Please design the bearing for the lifting arms of a dredging head. It swings through 35° at about 6° a second, under water, in silt.

Each arm ends in a steel boss 40 mm wide with a 32 mm bore, and takes one bearing from each side. The two arms' bosses are bored in line once the head is welded. The boss sits midway between two fixed lugs whose inner faces are 46 mm apart. A stainless pin of 24.92 mm passes through all of them. The arms must not rub on the lugs when the head is pushed sideways.

With the head caught and both cylinders at full pull, each bearing carries 7 kN. The two arms are welded to one head, so their four bearings have to end up on one line. 240 a year.

Slow swinging under a high load suits a plain bush. I turn it from phosphor bronze, which stands silt and poor greasing better than a rolling bearing.

The sleeve is 17 mm long, so two leave 6 mm between them in the 40 mm boss. On the 25 mm bore that gives 7,000 / (25 x 17) = 16.5 MPa, fair for bronze that hardly moves.

Between boss and lug there are 3 mm. A flange of 42 mm diameter, 2.2 mm thick, fills most of that and takes the side thrust, so no separate washer can get lost. It leaves 0.8 mm of play on each side.

The outside is 32.07 mm, a press fit. Boring the bosses after welding takes out what the welding moved. Pressing still closes each bush by about 0.05 mm and can set it slightly askew, so the bush needs stock inside. All four are reamed to 25 mm in line once they are in place.

So I turn the bore to 24.7 mm. Pressing closes it to about 24.65 mm, which leaves about 0.35 mm for the reamer. A bore turned to 25 mm would leave only the 0.05 mm that pressing closes, too little to ream four bores true.

The part in build123d (millimetres):

```python
"""Arm bush."""

import functools
from build123d import *

TIGHT = 0.07
ARM_W = 40
ARM_BUSH_D = 32
ARM_LUG_T = 8
PIN_D = 25
REAM = 0.3  # the bore is turned this much under PIN_D, as stock for the reamer
FORK_W = 62
piece = functools.cache


def outline(corners, radius=0):
    """A closed sketch through corners; a third number rounds that corner."""
    with BuildSketch() as sketch:
        Polygon(*[c[:2] for c in corners], align=None)
        for corner in corners:
            if r := corner[2] if len(corner) > 2 else radius:
                fillet(sketch.vertices().sort_by_distance((*corner[:2], 0))[0], r)
    face = sketch.face()
    return face if face.normal_at().Z > 0 else -face


def stepped(outside, inside=(), start=0, edge=0.5):
    """Half the section of a turned piece, from (diameter, length) steps up the z axis, with its outer corners chamfered."""
    def wall(steps):
        z, corners = start, []
        for d, length in steps:
            corners += [Vector(d / 2, z), Vector(d / 2, z + length)]
            z += length
        return corners
    corners = wall(outside) + wall(inside or [(0, sum(length for _, length in outside))])[::-1]
    broken = []
    for before, here, after in zip(corners[-1:] + corners, corners, corners[1:] + corners[:1]):
        a, b = here - before, after - here
        size = min(edge, a.length / 2.5, b.length / 2.5) if here.X > 0 and a.cross(b).Z > 0 else 0
        broken += [here - a.normalized() * size, here + b.normalized() * size] if size > 0.15 else [here]
    return Plane.XZ * outline([(p.X, p.Y) for p in broken])


@piece
def make_arm_bush():
    """Its flange is the thrust washer. All four are reamed in line after pressing."""
    length, flange = 17, (FORK_W - ARM_W) / 2 - ARM_LUG_T - 0.8
    with BuildPart() as bush:
        revolve(stepped([(ARM_BUSH_D + TIGHT, length), (42, flange)], [(PIN_D - REAM, length + flange)], -length), Axis.Z)
    return bush.part


result = make_arm_bush()
```
